- Purpose: support the knob end of a slide's lead screw and take the push of its drag spring.
- Datum: rear face of the slide's guide, on the screw axis.
- Guide: a socket 6 mm across and 5 mm deep in that face.
- Screw: a 3.96 mm journal passes right through. Its nut comes no nearer than 8 mm ahead of the datum and may run up to 0.25 mm off axis.
- Knob end: a 4.2 x 7 mm nylon washer bears 22.8 mm behind the datum, with 30 N.
- Room: a moving carriage passes 4.2 mm above the axis, up to 21.5 mm behind the datum. The guide lies 4.2 mm below it for the first 4.5 mm. To each side 6.4 mm is free. From 22.6 mm behind the datum the knob turns round the part, with a recess 8.4 mm across.
- Turned by hand, in a dry room.
- 400 a year.

A screw held closely along its whole journal would bind as soon as its nut ran off axis. So only the last 4 mm at the knob is bored to 4 mm; the rest is 4.5 mm and clears the journal by 0.27 mm a side. The land's 0.04 mm of play over 4 mm lets the screw lean by 0.01. At the nut, 26.8 mm away, that is 0.27 mm, enough for the 0.25 mm asked.

I turn it from C360 brass, which runs well against the steel journal, and nickel plate it with the bore plugged, so the land stays bare brass. Nickel 0.005 mm thick in there would cut the play to 0.03 mm and the lean at the nut to 0.2 mm, too little. Land and end face are cut in one chucking, so the washer sits square.

A 5.96 mm spigot, 4.8 mm long, is bonded in the socket. Behind it a shoulder takes the 30 N. A round 10 mm shoulder would hit the carriage, so it is milled 8 mm square: the flats clear by 0.2 mm above and below, and the corners keep some bearing area. From there it tapers to a 6 mm neck.

CAD program (build123d, mm):

```python
"""X sleeve. Its axis is z, which runs toward the knob; the brief's datum lies at z = 64."""

import math
from build123d import *

POINT = math.tan(math.radians(20))  # a 140 degree drill's point


def mid(span):
    return (span[0] + span[1]) / 2


def size(span):
    return span[1] - span[0]


def about(centre, width):
    return centre - width / 2, centre + width / 2


BEARING_X = (57, 64)
BEARING_SOCKET = 5
JOURNAL_D = 4
SLEEVE_D, SLEEVE_SQUARE, SLEEVE_BAR, SLEEVE_X = 6, 8, 10, (BEARING_X[1] - BEARING_SOCKET + 0.2, BEARING_X[1], 69, 71, 86.8)  # spigot, square, cone, round, end
SLEEVE_BORE, SLEEVE_LAND = 4.5, 4  # it bears on the screw only at the knob, 26 or more from the nut, so that the screw follows the nut by 0.25


def block(xs, ys, zs, mode=Mode.ADD):
    with Locations((mid(xs), mid(ys), mid(zs))):
        Box(size(xs), size(ys), size(zs), mode=mode)


def outline(plane, points):
    """A sketch through points; a third number rounds that corner."""
    with BuildSketch(plane) as sketch:
        Polygon(*[p[:2] for p in points], align=None)
        for p in (p for p in points if len(p) > 2):
            fillet(sketch.vertices().sort_by_distance((p[0], p[1], 0))[0], p[2])
    return sketch.sketch


def turned(points, mode=Mode.ADD):
    """Half a section, as (radius, z), turned about z."""
    revolve(outline(Plane.XZ, points), Axis.Z, mode=mode)


(spigot, square, cone, neck, end), r, bar = SLEEVE_X, SLEEVE_D / 2, SLEEVE_BAR / 2
bore, land = SLEEVE_BORE / 2, JOURNAL_D / 2
with BuildPart() as sleeve:
    turned([(bore, spigot), (r - 0.3, spigot), (r - 0.02, spigot + 0.3), (r - 0.02, square), (bar, square), (bar, cone), (r, neck), (r, end), (land, end),
            (land, end - SLEEVE_LAND), (bore, end - SLEEVE_LAND - (bore - land) * POINT)])
    block(about(0, SLEEVE_SQUARE), about(0, SLEEVE_SQUARE), (spigot, end), Mode.INTERSECT)

result = sleeve.part
```
